When the robot's cross slide runs too far, it should meet a buffer before its blocks leave the rails. Your part holds that buffer.

Take the seat under the girder as the top plane, and the buffer's back as the zero plane along the rail. The seat has two M12 threads, 15 mm deep, 14 mm behind the zero plane and 20 mm either side of the rail's centre line. The buffer is 60 mm in diameter with an M10 stud 15 mm long. Its axis is on the centre line, 86 mm below the seat. The seat ends 46 mm behind the zero plane, and the girder 56 mm. There are 150 mm free below the seat when the slide is at that end of its travel; with the slide at mid travel, the space below is open.

The drive can push with 4 kN. It must be possible to take the stop off from below, to get the slide out. It works outdoors; 40 a year.

With the push 86 mm below the seat, tipping decides the shape: 4 kN × 86 mm = 344 N m. The block would tip over its rear top edge. I make it 46 mm long, so that edge lies 32 mm behind the screws. Each of the two then takes 344 / 0.032 / 2 = 5.4 kN, which is little for an M12.

It is one solid S355 flat, sawn to 46 × 70 × 116 mm. A welded bracket would save weight that doesn't matter here, and cost more work. The 116 mm reach 30 mm below the buffer's axis, so its whole back is supported.

Two 13.5 mm holes run the full height. With the slide at mid travel, M12 × 130 screws go in from below and reach 14 mm into the seat. The buffer's M10 thread is 18 mm deep, between the two holes and clear of both.

CAD program (FreeCAD, mm):

```python
"""Cross stop."""

import FreeCAD as App
import Part
from FreeCAD import Vector

CROSS_BUFFER_DROP = 86
CROSS_STOP = (46, 70, 116)

x, y, z = CROSS_STOP
result = Part.makeBox(x, y, z, Vector(0, -y / 2, -z))

# Cross stop screws: M12 clearance holes
for v in (-20, 20):
    result = result.cut(Part.makeCylinder(13.5 / 2, z + 2, Vector(14, v, -z - 1)))

# Buffer: M10, 18 deep, with its tap drill going on to 21
d, depth = 10, 18
drill, drilled = 8.5, 21
along = Vector(1, 0, 0)
mouth = Vector(0, 0, -CROSS_BUFFER_DROP)
result = result.cut(Part.makeCylinder(d / 2, depth, mouth, along))
result = result.cut(Part.makeCylinder(drill / 2, drilled, mouth, along))
result = result.cut(Part.makeCone(drill / 2, 0, 0.3 * drill, mouth + along * drilled, along))

Part.show(result)
```
